Fifty of these trays a year carry the flight electronics in a drone's nose, on four soft rubber bobbins that keep rotor vibration from the gyroscopes. From the tray's centre, the bobbins stand at (±69, ±27) mm, are 8 mm across and have M3 threads in their tops. Three units stick on with foam tape, their rear faces in line at y = 28: a 56 g flight controller of 42 x 54 mm at x = 0, a 42 g power module of 34 x 53 mm at x = 45, and a 24 g radio receiver of 36 x 51 mm at x = -45; the place is sheltered but not sealed, from -20 to 50 °C.

A flat plate does this job. I rout and drill it from 2 mm phenolic laminate, which insulates, so a chafed lead or a loose screw under the units can't short through the tray. A laser would char the edges and holes to carbon, which conducts, and the resin's fumes are toxic.

The three units reach from x = -63 to 62 and from y = -26 to 28. A plate of 150 x 68 mm covers them and leaves 6 to 7 mm of material from the hole centres to the edges. The four holes are 3.4 mm, for M3 screws into the bobbins. The corners have a 6 mm radius.

At about 1.4 g/cm³ the tray weighs some 28 g, against 122 g of electronics. There are no pockets or ribs: the units sit flat on their tape, and any one of them can be peeled off and moved.

CAD program (build123d, mm):

```python
"""Controller tray."""

from build123d import *

CUT = Mode.SUBTRACT
SIDES = (1, -1)
CLEAR = {3: 3.4, 4: 4.5, 5: 5.5, 6: 6.6}


def mirrored(*points):
    return [(s * x, y) for x, y in points for s in SIDES]


TRAY = (150, 68)
TRAY_Y = -210
TRAY_T = 2
TRAY_SCREWS = mirrored((69, TRAY_Y + 27), (69, TRAY_Y - 27))


def holes(points, d):
    with Locations(*points):
        Circle(d / 2, mode=CUT)


with BuildPart() as part:
    with BuildSketch():
        RectangleRounded(*TRAY, 6)
        holes([(x, y - TRAY_Y) for x, y in TRAY_SCREWS], CLEAR[3])
    extrude(amount=TRAY_T)

result = part.part
```
